One long M10 screw runs through a hollow pivot shaft and bolts a robot's track module to its hull. Under the screw's head, a part is needed that passes the clamping force to the module's outer plate.

- The plate has a 20 mm hole on the screw's axis, filled by the shaft's end, which stops 0.5 mm below the plate's outer face and must not be touched
- The plate's edge passes 24 mm from the axis
- Screw: ISO 4762, head 16 mm across and 10 mm high
- The screw's head sits 4 mm off the plate's face: the screw then enters the hull's 21 mm deep thread by 17 mm; a greater distance would cost thread, and with none the screw would run to the thread's end
- Clamping force: 18 kN
- A guard lies 25 mm outside the plate
- Mud and water
- Quantity: 300 a year

The force has to bridge the 20 mm hole, so the cap is a thick disc rather than a washer. At 42 mm across it bears on the plate all round the hole and stays 3 mm inside the plate's edge.

The head sits in a 17 mm counterbore on a 4 mm floor. That floor is the critical section: at the head's edge, 18,000 / (π × 16 × 4) = 90 MPa in shear. Under the head the pressure is 18,000 N / 106 mm² = 170 MPa. Both are within what 6061-T6 bears, so steel is not needed.

The cap is 11 mm high, which leaves 3 mm of the head standing out and 11 mm to the guard. It is a plain turned piece from bar with an 11 mm through hole and a 2 mm chamfer on its outer rim, anodised against the wet.

The part in OpenSCAD (millimetres):

```openscad
// Bogie cap.

$fn = 96;

CAP_D = 42;
CAP_H = 11;
CAP_CHAMFER = 2;
CAP_SEAT = 4;
SEAT_D = 17;
CLEAR_10 = 11;
LEAD_IN = 0.5;

module pivot_cap() {
    rotate_extrude()
        polygon([
            [CLEAR_10 / 2, 0],
            [CAP_D / 2, 0],
            [CAP_D / 2, CAP_H - CAP_CHAMFER],
            [CAP_D / 2 - CAP_CHAMFER, CAP_H],
            [SEAT_D / 2 + LEAD_IN, CAP_H],
            [SEAT_D / 2, CAP_H - LEAD_IN],
            [SEAT_D / 2, CAP_SEAT],
            [CLEAR_10 / 2, CAP_SEAT]
        ]);
}

pivot_cap();
```
